Two small lasers put scale marks on the seabed beside a towed camera. Each needs a watertight body that also keeps its beam true.

Depths from the body's front face:
- A 22 × 4 mm sapphire window stands 2 mm proud, over an O-ring of 15 mm inside and 2 mm cord. Its bezel, 37.6 mm across, has three M2 screws on a 30 mm circle, the first at 90°, 4.2 mm deep.
- The laser sits in a round cell, 27.95 mm across and 22 mm long, that seats 12 mm deep, facing forward. The laser's 12 mm nose reaches on to 3 mm and may lean slightly.
- Rear face at 78 mm: a cap piston for a 28 mm bore, two O-rings of 1.5 mm cord, three M2 screws on a 32.8 mm circle, the first at 90°.
- A split clamp of 37.7 mm bore grips the outside.

Pressure 3.0 MPa, seawater; 40 a year.

A plain cylinder of 37.6 mm slides into the clamp and lines up with the bezel. Titanium grade 2 keeps that size for good, as it needs no coat and doesn't pit under the clamp. The body is turned from bar, then grooved and tapped on a mill.

The 28 mm bore ends in a square shoulder 12 mm deep. The cell seats on it, so the shoulder sets the beam's direction. A 13 mm hole leads on, with 0.5 mm all round the laser's nose for it to lean.

The window's seat is 2 mm deep, with the O-ring groove cut into it, and 10 mm of metal lies behind. The wall of 4.8 mm sees only 3.0 × 18.8/4.8 = 12 MPa; it is there for the cap's M2 threads, which keep 1.4 mm of metal on either side once past the mouth. At the mouth a 17° lead-in opens to 29.2 mm for the cap's O-rings.

CAD program (FreeCAD, mm):

```python
"""Dot laser housing. z = 0 is the bezel's outer face, so the housing's own front face lies at z = -6 and its rear face at z = -84."""

import math
import FreeCAD as App
import Part
from FreeCAD import Vector

UP, DOWN = Vector(0, 0, 1), Vector(0, 0, -1)


def ring_of(diameter, count, first=0):
    return [(diameter / 2 * math.cos(math.radians(first + 360 * k / count)), diameter / 2 * math.sin(math.radians(first + 360 * k / count))) for k in range(count)]


PITCH = {2: 0.4, 2.5: 0.45, 3: 0.5, 4: 0.7, 5: 0.8, 6: 1, 8: 1.25}
TAP_DRILL = {2: 1.6, 2.5: 2.05, 3: 2.5, 4: 3.3, 5: 4.2, 6: 5, 8: 6.8}
PILOT_PITCHES = 3  # a blind tapping hole goes this far past its thread
SEAL_GROOVE = {1.5: (2.1, 1.15), 2: (2.7, 1.5), 2.5: (3.3, 1.9)}  # cord: width, depth
SEAL_LEAD_IN = {1.5: (0.6, 2), 2.5: (0.9, 3)}  # cord: rise, length; a 17 degree ramp whose mouth is wider than the fitted ring, to ISO 3601-2
LASER_THREAD = 5.5
PORT_PLAY = 0.4
PORT_PILOT = 2
LASER_D = 37.6
DOT_LASER_L = 90
LASER_BEZEL_T = 6
LASER_BEZEL_PCD = 30
LASER_PORT, LASER_PORT_T, LASER_THROAT, LASER_BORE, LASER_BORE_FROM = 22, 4, 13, 28, 18
LASER_FACE_SEAL, LASER_CAP_SEAL = (15, 2), (25.5, 1.5)
LASER_FLANGE = 6
LASER_CAP_PCD = 32.8
LASER_BEZEL_SCREWS, LASER_CAP_SCREWS = ring_of(LASER_BEZEL_PCD, 3, 90), ring_of(LASER_CAP_PCD, 3, 90)


def half_section(points):
    """(radius, z) corners, to be revolved about z."""
    corners = [Vector(r, 0, z) for r, z in points]
    return Part.Face(Part.makePolygon(corners + corners[:1]))


def revolved(section):
    return section.revolve(Vector(0, 0, 0), Vector(0, 0, 1), 360)


def bore(body, z, direction, spots, diameter, depth):
    return body.cut([Part.makeCylinder(diameter / 2, depth, Vector(x, y, z), direction) for x, y in spots])


def pilot_depth(size, thread):
    return thread + PILOT_PITCHES * PITCH[size]


def tap(body, z, direction, spots, size, thread):
    body = bore(body, z, direction, spots, size, thread)
    return bore(body, z, direction, spots, TAP_DRILL[size], pilot_depth(size, thread))


def port_seat(bezel, port_t):
    return PORT_PILOT - bezel - port_t


def groove_section(r, z, wide, high):
    return half_section([(r, z), (r + wide, z), (r + wide, z + high), (r, z + high)])


def face_groove(body, z, seal):
    width, depth = SEAL_GROOVE[seal[1]]
    return body.cut(revolved(groove_section(seal[0] / 2, z - depth, width, depth)))


def seal_lead_in(housing_bore, z, seal):
    rise, length = SEAL_LEAD_IN[seal[1]]
    return [(housing_bore / 2 + rise, z), (housing_bore / 2, z + length)]


LASER_SEAT = port_seat(LASER_BEZEL_T, LASER_PORT_T)
LASER_MOUTH = [((LASER_PORT + PORT_PLAY) / 2, -LASER_BEZEL_T), ((LASER_PORT + PORT_PLAY) / 2, LASER_SEAT), (LASER_THROAT / 2, LASER_SEAT)]


def laser_outside(length):
    return [(LASER_D / 2, -LASER_BEZEL_T), (LASER_D / 2, LASER_FLANGE - length)]


def laser_inside(length):
    return [*seal_lead_in(LASER_BORE, LASER_FLANGE - length, LASER_CAP_SEAL), (LASER_BORE / 2, -LASER_BORE_FROM), (LASER_THROAT / 2, -LASER_BORE_FROM)]


length = DOT_LASER_L

housing = revolved(half_section(laser_outside(length) + laser_inside(length) + LASER_MOUTH[::-1]))
housing = face_groove(housing, LASER_SEAT, LASER_FACE_SEAL)
housing = tap(housing, -LASER_BEZEL_T, DOWN, LASER_BEZEL_SCREWS, 2, LASER_THREAD)
housing = tap(housing, LASER_FLANGE - length, UP, LASER_CAP_SCREWS, 2, LASER_THREAD)

result = housing
Part.show(result)
```
